- Tilt pivot of a mobile conveyor, one on each side: it sits fast in the inclined frame's rail and turns in a carriage plate, by hand and seldom, through 45 degrees.
- Datum: the rail's outer face.
- Rail: hollow aluminium, 25 mm thick, with an 18 mm reamed hole through all its walls. A T-slot runs along the outer face, through the hole's middle: there the outer wall is two lips, 8.2 mm apart, which grip the bush from above and below. They are 4.5 mm thick, less a recess 1 mm deep and 15.4 mm wide for the slot's cover strip.
- Plate: 5 mm thick, lying on the outer face, with a 14.2 mm hole. It must stay free to turn, yet not come off. A 24 mm washer and an M8 screw go on from outside.
- On the rail's inner side, the belt's bed comes down to 18 mm above the pivot's axis.
- Load: 2.5 kN across the axis, in the plate's middle. That is half of a 375 N m tipping moment, held by a lock at 100 mm radius, plus half the weight.
- Dry, dusty surroundings.
- Quantity: 600 a year.

All the working faces are round and share one axis, so the bush is turned in one piece from free-cutting steel and zinc plated.

Its 18.04 mm body is pressed 0.04 mm tight through the whole rail. Held in both the outer and the inner wall, it can't tip as it would in one thin wall. It goes in from inside, up to a flange 22 mm across and 3 mm thick, so a plate that pushes outward on the washer can't draw the bush out. The flange stays 7 mm below the bed.

Outside, a 14 mm journal stands out 5.2 mm, 0.2 more than the plate's thickness. The washer therefore clamps on the bush, and the plate turns freely. The journal presses the plate with 2,500 / (14 x 5) = 36 MPa. Round the M8 thread it keeps 104 mm², which gives 24 MPa of shear.

The thread is blind, 20 mm deep.

The part in CadQuery (millimetres):

```python
"""Pivot bush. Pressed through the whole rail from inside, up to its flange; the rail's outer face is z = 0. The pivot screw clamps its washer on the bush alone."""

import cadquery as cq

RAIL_W = 25
PRESS = 0.04  # of a steel pin in a rail's reamed hole
TILT_T = 5
BUSH_D, BUSH_SEAT, BUSH_FLANGE_D, BUSH_FLANGE_T = 14, 18, 22, 3
THREADS = {5: (0.8, 4.2, 12, 15), 6: (1, 5, 16, 19), 8: (1.25, 6.8, 20, 24), 10: (1.5, 8.5, 25, 30)}


def turned(*profile):
    """A body of revolution about z, from (diameter, z) corners."""
    return (
        cq.Workplane("XZ")
        .polyline([(d / 2, z) for d, z in profile])
        .close()
        .revolve(360, (0, 0, 0), (0, 1, 0))
    )


def blind_thread(size, mouth):
    """A countersunk tapped hole that ends in the drill's point, down from z = mouth."""
    _, core, depth, drilled = THREADS[size]
    return turned(
        (0, mouth),
        (size + 0.6, mouth),
        (size, mouth - 0.3),
        (size, mouth - depth),
        (core, mouth - depth),
        (core, mouth - drilled),
        (0, mouth - drilled - 0.3 * core),
    )


seat, back, end = BUSH_SEAT + PRESS, -RAIL_W - BUSH_FLANGE_T, TILT_T + 0.2
bush = turned(
    (0, back),
    (BUSH_FLANGE_D - 1, back),
    (BUSH_FLANGE_D, back + 0.5),
    (BUSH_FLANGE_D, -RAIL_W),
    (seat, -RAIL_W),
    (seat, -0.8),
    (seat - 0.5, -0.2),
    (BUSH_D, -0.2),
    (BUSH_D, end - 0.3),
    (BUSH_D - 0.6, end),
    (0, end),
).cut(blind_thread(8, end))

result = bush
```
